- Sits between a small motor and the plastic housing of a blind drive, so that the motor neither rattles nor touches the shell.
- Datum: the motor's axis. The can is a steel cylinder 24.4 mm across and 30.8 long.
- One pad goes behind the can and one in front. At each place the seat lies 13.0 mm from the axis, so the gap at its narrowest is 0.8 mm.
- Rear seat: a flat recess, 12.6 x 20.6 mm, long side along the motor.
- Front seat: three ribs, 1.2 mm wide and 20 long, 4 mm apart between centres.
- The motor turns at 6,500 rpm for 2 minutes in 20 and gets warm.
- Placed by hand. 100,000 a year.

A soft strip that stays slightly squeezed is all this takes. I choose 1 mm EPDM sheet: in the 0.8 mm gap it is pressed by 0.2 mm, or 20%, which takes up moulding tolerance without pushing the motor off its axis. EPDM also keeps its spring when warm.

Because the can is round, it sinks into the rear pad along a strip about 4.4 mm wide (2 x √(2 x 12.2 x 0.2)). The front pad is squeezed only over the middle rib, 1.2 mm wide: at the outer ribs the gap is already 1.3 mm, so they just carry the sheet. The pad is wider than either strip, 12 mm, so that it covers all three front ribs, which span 9.2 mm. It is 20 mm long, like the ribs, and has 0.3 mm to spare all round in the rear recess. The same pad therefore fits both places, and nobody at the bench can mix them up.

It is cut from self-adhesive sheet with a steel-rule die. The corners have a 1.5 mm radius.

CAD program (build123d, mm):

```python
"""Damping pad.

The origin is the middle of one face, not the motor's axis; y runs along the motor, z through the thickness.
"""

from build123d import *

PAD_W = 12
PAD_L = 20
PAD_T = 1
PAD_R = 1.5


def span(x0, x1, y0, y1, r=0.0):
    """A rectangle between its edges, with corners of radius r."""
    with BuildSketch() as outline:
        with Locations(((x0 + x1) / 2, (y0 + y1) / 2)):
            Rectangle(abs(x1 - x0), abs(y1 - y0))
        if r:
            fillet(outline.vertices(), r)
    return outline.sketch


def oblong(w, h, r=0.0, at=(0, 0)):
    """A rectangle about its middle; round-ended where r is half its narrow side."""
    if r < min(w, h) / 2:
        return span(at[0] - w / 2, at[0] + w / 2, at[1] - h / 2, at[1] + h / 2, r)
    with BuildSketch() as outline:
        with Locations(at):
            SlotOverall(max(w, h), min(w, h), rotation=90 * (h > w))
    return outline.sketch


with BuildPart() as pad:
    extrude(oblong(PAD_W, PAD_L, PAD_R), amount=PAD_T)

result = pad.part
```
